- Six linear guide blocks carry a travelling carriage from rails overhead. This part fills the space between the carriage's deck and one block.
- Deck: 20 mm welded steel plate, which may be 1 mm or more out of flat. Screws come up through it.
- Block: flat mounting face 104 × 120 mm, four M12 threads at ±40 and ±50 mm from its centre. The face is to lie 35.5 mm above the deck.
- The six block faces must end up in one plane, or the blocks bind.
- Load: up to 6.2 kN a block, pulling or pressing.
- Room on the deck: 150 × 150 mm about the block's centre.
- Needed: 240 a year.

What matters here is one true face, 35.5 mm above a deck that isn't true. So the pad is a plain block of S235, flame cut from thicker plate, faced underneath and welded to the deck. After stress relief all six are faced in one set-up. Machining them before welding would lose the common plane again.

At 130 × 130 mm it supports the whole mounting face and leaves 8 mm of steel outside the outermost holes. The corners are rounded to 8 mm.

Four 13.5 mm holes let M12 screws pass from below the deck into the block, and leave 0.75 mm all round to align it on its rail. The load is small for this section: 6.2 kN over 104 × 120 mm is under 1 MPa.

The model, in CadQuery:

```python
"""Block pad."""

import cadquery as cq

CLEAR = {3: 3.4, 4: 4.5, 5: 5.5, 6: 6.6, 8: 9, 10: 11, 12: 13.5, 16: 17.5, 20: 22, 24: 26}

BEAM_Z = 4000
STRIP_T = 24.5
RAIL_Z = BEAM_Z - STRIP_T
BLOCK_H = 60
BLOCK_SCREWS = (80, 100)
CARRIAGE_T = 20
CARRIAGE_Z = 3860
DECK_Z = CARRIAGE_Z + CARRIAGE_T
PAD_W, PAD_T = 130, RAIL_Z - BLOCK_H - DECK_Z

result = (
    cq.Workplane("XY")
    .rect(PAD_W, PAD_W)
    .extrude(PAD_T)
    .edges("|Z")
    .fillet(8)
    .faces(">Z")
    .workplane(origin=(0, 0, PAD_T))
    .rarray(BLOCK_SCREWS[0], BLOCK_SCREWS[1], 2, 2)
    .hole(CLEAR[12])
)
```
